Please design the seat for the traction battery of an indoor robot. The battery is a steel case 200 mm wide, 320 mm long and 180 mm high, with 5 mm rounded edges, and weighs 16 kg. It is lowered in by its handles from above and held down by a separate bar, so the seat only has to carry it and stop it sliding. Allow for a 1 g stop in any horizontal direction, 160 N.

The seat rests on two steel frame tubes, each 25 mm wide, running lengthwise with their centres 90 mm either side of the battery's centreline. It stays on them for good. Cables run in the space between the tubes. The frame is dry and indoors. Quantity: 200 a year.

A shallow tray with four upturned sides does both jobs. I laser-cut it from 1.5 mm DC01, a soft sheet that folds cleanly at a 1.5 mm radius and welds to the tubes.

Inside it is 201 x 321 mm, half a millimetre of play all round, so the battery drops in but can't work back and forth. The sides stand 25 mm high. That reaches well above the case's 5 mm edge radius, and a hand lowering 16 kg finds them easily. A 160 N stop against an end wall, taken 12 mm up, bends its 188 mm root with about 27 MPa.

The corners are cut away by 8 mm, so the four folds don't meet and need no corner welds. The floor has a 132 x 244 mm window. It takes out metal that carries nothing, since the strips left along the sides lie on the tubes.

The part in FreeCAD (millimetres):

```python
"""Battery tray."""

import FreeCAD as App
import Part
from FreeCAD import Vector
import math

WINDOW_R = 12
BATTERY = (200, 320, 180)
TRAY_T, TRAY_PLAY, TRAY_H, TRAY_CORNER, TRAY_WINDOW = 1.5, 0.5, 25, 8, (132, 244)


def channel(width, height, t, radius):
    """Section of a folded channel: the web lies on z = 0, the flanges rise."""
    w = width / 2
    bend = radius + t
    c = w - bend
    s = math.sqrt(0.5)

    def line(x1, z1, x2, z2):
        return Part.LineSegment(Vector(x1, 0, z1), Vector(x2, 0, z2)).toShape()

    def corner(side, r):
        return Part.Arc(
            Vector(side * (c + r), 0, bend),
            Vector(side * (c + r * s), 0, bend - r * s),
            Vector(side * c, 0, bend - r),
        ).toShape()

    edges = [
        line(-w, height, -w, bend),
        corner(-1, bend),
        line(-c, 0, c, 0),
        corner(1, bend),
        line(w, bend, w, height),
        line(w, height, w - t, height),
        line(w - t, height, w - t, bend),
        corner(1, radius),
        line(c, t, -c, t),
        corner(-1, radius),
        line(-w + t, bend, -w + t, height),
        line(-w + t, height, -w, height),
    ]
    return Part.Face(Part.Wire(edges))


width, length = (size + 2 * (TRAY_PLAY + TRAY_T) for size in BATTERY[:2])

reach = length / 2 - TRAY_CORNER
along_y = channel(width, TRAY_H, TRAY_T, TRAY_T).translated(Vector(0, -reach, 0))
along_y = along_y.extrude(Vector(0, 2 * reach, 0))

reach = width / 2 - TRAY_CORNER
along_x = channel(length, TRAY_H, TRAY_T, TRAY_T).translated(Vector(0, -reach, 0))
along_x = along_x.extrude(Vector(0, 2 * reach, 0))
along_x = along_x.rotated(Vector(0, 0, 0), Vector(0, 0, 1), 90)

tray = along_y.fuse(along_x).removeSplitter()

window = Part.makeBox(
    TRAY_WINDOW[0], TRAY_WINDOW[1], TRAY_T,
    Vector(-TRAY_WINDOW[0] / 2, -TRAY_WINDOW[1] / 2, 0),
)
window = window.makeFillet(WINDOW_R, [e for e in window.Edges if abs(e.Length - TRAY_T) < 1e-6])

result = tray.cut(window).removeSplitter()
Part.show(result)
```
